Where copper coils turn round the ends of a motor's rotor core, this part keeps them off the sharp steel and off the shaft. With the core's end face as zero, the core is 54 mm across with twelve teeth 3.5 mm wide between slots that start 12.7 mm from the axis, and four 2 mm pegs stand up 0.3 mm at 12 mm radius on one of its ends; the end turns, 48.6 mm across and rounded by 4 mm at their edges, rise to 13.5 mm. At one end the shaft is 19 mm thick up to a bearing at 16 mm, at the other a 19 mm commutator neck comes down to 11 mm, and the winding may reach 142 °C; two per motor make 20,000 a year.

Both ends pose nearly the same task, so one shape that fits either saves a mould. It is injection moulded in PBT with 30% glass, which insulates and keeps its shape at 142 °C under tight wire.

- **Star:** 1.5 mm thick and 49 mm across, with the core's own slot outline, so a 3.5 mm spoke covers each tooth. It stops short of the tooth tips, outside the coils.
- **Collar:** 22.2 mm outside and 13 mm high, it stands between end turns and shaft. At the commutator it laps the neck by 2 mm, so no wire finds a gap there. At the other end it stops 3 mm before the bearing and leaves that much shaft bare, and the end turns stand 0.5 mm higher than the collar. Their rounded inner edge keeps this wire over 3 mm from the shaft, and must hold that shape until the varnish is hard.
- **Bore:** 19.5 mm at the mouth, tapering to about 19.2 mm, which clears the 19 mm shaft and lets the core pin draw.
- **Pockets:** four, 2.3 mm wide and 0.4 mm deep, clear the pegs so the star lies flat.

The part in OpenSCAD (millimetres):

```openscad
// End insulator. A star that covers the teeth, with a collar that keeps the end turns off the shaft

$fn = 192;
eps = 0.01;

SLOTS = 12;
TOOTH_W = 3.5;
SLOT_ROOT = 12.7;
SLOT_CORNER = 2;
// four half-sheared pegs lock each lamination to the next
PEGS = 4;
PEG_R = 12;
PEG_D = 2;
PEG_H = 0.3;
INSULATOR_D = 49;
INSULATOR_BORE = 19.5;
INSULATOR_T = 1.5;
COLLAR_D = 22.2;
COLLAR_DRAFT = 0.75;
COLLAR_H = 13;
SLOT_SPLAY = 180 / SLOTS;

// Half the width of a slot between two parallel-sided teeth.
function slot_half(radius) =
    radius * tan(180 / SLOTS) - TOOTH_W / 2 / cos(180 / SLOTS);

// One slot along +x, with a rounded root and its outer end clear of the rim.
module slot() {
    end = INSULATOR_D / 2 + 2 * SLOT_CORNER;
    offset(r = SLOT_CORNER) offset(delta = -SLOT_CORNER)
        polygon([
            [SLOT_ROOT, -slot_half(SLOT_ROOT)],
            [end, -slot_half(end)],
            [end, slot_half(end)],
            [SLOT_ROOT, slot_half(SLOT_ROOT)]
        ]);
}

module slotted_disc(outer_d) {
    difference() {
        circle(d = outer_d);
        for (k = [0 : SLOTS - 1])
            rotate(k * 360 / SLOTS) slot();
    }
}

// A round body from z = low to z = high, drafted from radius r at z = start.
module drafted(r, start, low, high, slope) {
    translate([0, 0, low])
        cylinder(h = high - low,
                 r1 = r + (low - start) * slope,
                 r2 = r + (high - start) * slope);
}

difference() {
    union() {
        linear_extrude(INSULATOR_T)
            rotate(-SLOT_SPLAY) slotted_disc(INSULATOR_D);
        drafted(COLLAR_D / 2, INSULATOR_T, INSULATOR_T - eps, COLLAR_H, -tan(COLLAR_DRAFT));
    }
    drafted(INSULATOR_BORE / 2, COLLAR_H, -eps, COLLAR_H + eps, tan(COLLAR_DRAFT));
    for (k = [0 : PEGS - 1])
        rotate(k * 360 / PEGS)
            translate([PEG_R, 0, -eps])
                cylinder(r = PEG_D / 2 + 0.15, h = PEG_H + 0.1 + eps);
}
```
